The front frame of a robot's head holds face plate, display and small boards; 40 a year. Datum: face centre, depths rearward.

- Face plate: octagon 195.4 x 192.4 mm, 2 mm thick, flush at 0, glued in.
- Head back: octagon 215 x 212 mm, meets the frame at 16.5, with eight 2.2 mm screws near the corners.
- Display: 124 x 168 x 5 mm, front at 4, pressed forward by foam; visible area 120 x 160 mm.
- Mounting plate: front at 12, M3 screws at (±70, ±48). It carries the 0.67 kg head and is removed for service.
- Lamp board: front at 8, 2.2 mm screws at (-79, -22) and (-79, 24); lamps at (-83, 13), (-76, 1), (-83, -11).
- Microphone board: front at 8, screws at (±25, 92), sound ports at (±12, 92) and (±38, 92).
- Light sensor: glued to the frame behind (79, -11), needs a 9 mm square window.

Visitors may push on the face with 10 N.

One piece has to set many depths behind one face, so bosses and ribs grow straight from it in sintered PA12, sanded and painted black.

The frame is 199 x 196 mm at the front and widens to 215 x 212 mm at 16.5 mm depth, which gives the bevel round the face. The face plate lies in a 2 mm recess with a 0.3 mm gap. Behind it a 2 mm mask backs it up and hides the display's edges. The display's opening has cut corners, and short ribs on all four sides locate it with 0.3 mm of play. The cut corners hide a triangle of 15.7 x 17.4 mm at each corner of the visible area, so what the display shows has to keep clear of them.

The mounting plate carries the head and comes off for service, so its four 9 mm bosses have holes for threaded inserts. Lamp board, microphones and head back are light and use tapping screws in 1.7 mm pilots. The two boards' pilots run through the mask to the face plate, so their screws are 6.5 mm long: through a 1.6 mm board they end 1.1 mm short of the plate, and 9.5 mm ones would push it out. Three hexagonal windows pass the lamps' light, and four 2 mm holes the sound.

CAD program (CadQuery, mm):

```python
"""Head frame. The origin is the centre of the face's front; seen from the front x runs right and y up, and z points out of the face, so depths are negative."""

import math
import cadquery as cq

LAMP_AT = (-79, 1)
LAMP_DEPTH = 8
LAMP_SCREWS = [(0, -23), (0, 23)]
FACE, FACE_FLATS = (99.5, 98), (53.5, 40)  # half width and height; half lengths of the top and side edges
BEVEL, BEVEL_DEPTH, HEAD_WALL, FACE_T, FACE_RIM = 8, 16.5, 2, 2, 1.5
SCREEN, SCREEN_CORNER, LAMPS, LAMP_R = (121, 164), (18, 20), [(-83, 13), (-76, 1), (-83, -11)], 5
SENSOR_AT, SENSOR_WINDOW = (79, -11), (9, 9)
DISPLAY = (124, 168, 5)
BACK_PLATE_DEPTH = 12
BACK_PLATE_SCREWS = [(x, y) for x in (-70, 70) for y in (-48, 48)]
HEAD_SCREW_INSET = 5
MIC_AT = (0, 92)
MIC_DEPTH = 8
MIC_PORT_D = 1.5
MIC_SCREWS, MIC_PORTS = [(-25, 0), (25, 0)], [(-38, 0), (-12, 0), (12, 0), (38, 0)]
PILOT = 1.7  # for 2.2 tapping screws in PA12
INSERT_HOLE = 4


def level(z):
    return cq.Workplane("XY", origin=(0, 0, z))


def shifted(spots, at):
    return [(x + at[0], y + at[1]) for x, y in spots]


def pins(plane, spots, d, length):
    return plane.pushPoints(spots).circle(d / 2).extrude(length)


def octagon(more):
    """The face's corners, with every edge moved out by more."""
    slant = math.atan2(FACE[1] - FACE_FLATS[1], FACE[0] - FACE_FLATS[0])
    side, top = (FACE[0] + more, FACE_FLATS[1] + more * math.tan(math.pi / 4 - slant / 2)), (FACE_FLATS[0] + more * math.tan(slant / 2), FACE[1] + more)
    half = [side, top, (-top[0], top[1]), (-side[0], side[1])]
    return half + [(-x, -y) for x, y in half]


def octagon_loft(rows):
    """Through rows of depth and growth."""
    wires = [cq.Wire.makePolygon([cq.Vector(x, y, -depth) for x, y in octagon(more)], close=True) for depth, more in rows]
    return cq.Workplane(obj=cq.Solid.makeLoft(wires, True))


HEAD_SCREWS = octagon(-HEAD_SCREW_INSET)

mask, side = FACE_T + HEAD_WALL, 1.1 * HEAD_WALL
(w, h), (cx, cy) = (SCREEN[0] / 2, SCREEN[1] / 2), SCREEN_CORNER
half = [(w, h - cy), (w - cx, h), (cx - w, h), (-w, h - cy)]

screen = level(0).polyline(half + [(-x, -y) for x, y in half]).close().extrude(-mask).edges("|Z").fillet(3)
lamp = level(0).polygon(6, 2 * LAMP_R).extrude(-mask).rotate((0, 0, 0), (0, 0, 1), 30)
sensor = level(0).center(*SENSOR_AT).rect(*SENSOR_WINDOW).extrude(-mask).edges("|Z").fillet(1)

frame = (
    octagon_loft([(0, 0), (BEVEL_DEPTH, BEVEL)])
    .cut(octagon_loft([(mask, BEVEL * mask / BEVEL_DEPTH - side), (BEVEL_DEPTH, BEVEL - side)]))
    .cut(level(0).polyline(octagon(-FACE_RIM)).close().extrude(-FACE_T))
    .union(level(-mask).rect(DISPLAY[0] + 4, 80).extrude(-3))  # ribs round the display
    .union(level(-mask).rect(70, DISPLAY[1] + 4).extrude(-3))
    .cut(level(-mask).rect(DISPLAY[0] + 0.6, DISPLAY[1] + 0.6).extrude(-3))
    .cut(screen)
)
for x, y in LAMPS:
    frame = frame.cut(lamp.translate((x, y, 0)))
frame = (
    frame.cut(sensor)
    .cut(pins(level(0), shifted(MIC_PORTS, MIC_AT), MIC_PORT_D + 0.5, -mask))
    .union(pins(level(-mask), BACK_PLATE_SCREWS, 9, mask - BACK_PLATE_DEPTH))  # bosses
    .cut(pins(level(-BACK_PLATE_DEPTH), BACK_PLATE_SCREWS, INSERT_HOLE, 6.5))
    .union(pins(level(-mask), HEAD_SCREWS, 6, mask - BEVEL_DEPTH))
    .cut(pins(level(-BEVEL_DEPTH), HEAD_SCREWS, PILOT, 9))
)
for spots, depth in ((shifted(LAMP_SCREWS, LAMP_AT), LAMP_DEPTH), (shifted(MIC_SCREWS, MIC_AT), MIC_DEPTH)):
    frame = frame.union(pins(level(-mask), spots, 6, mask - depth))
    frame = frame.cut(pins(level(-depth), spots, PILOT, depth - FACE_T))

result = frame
```
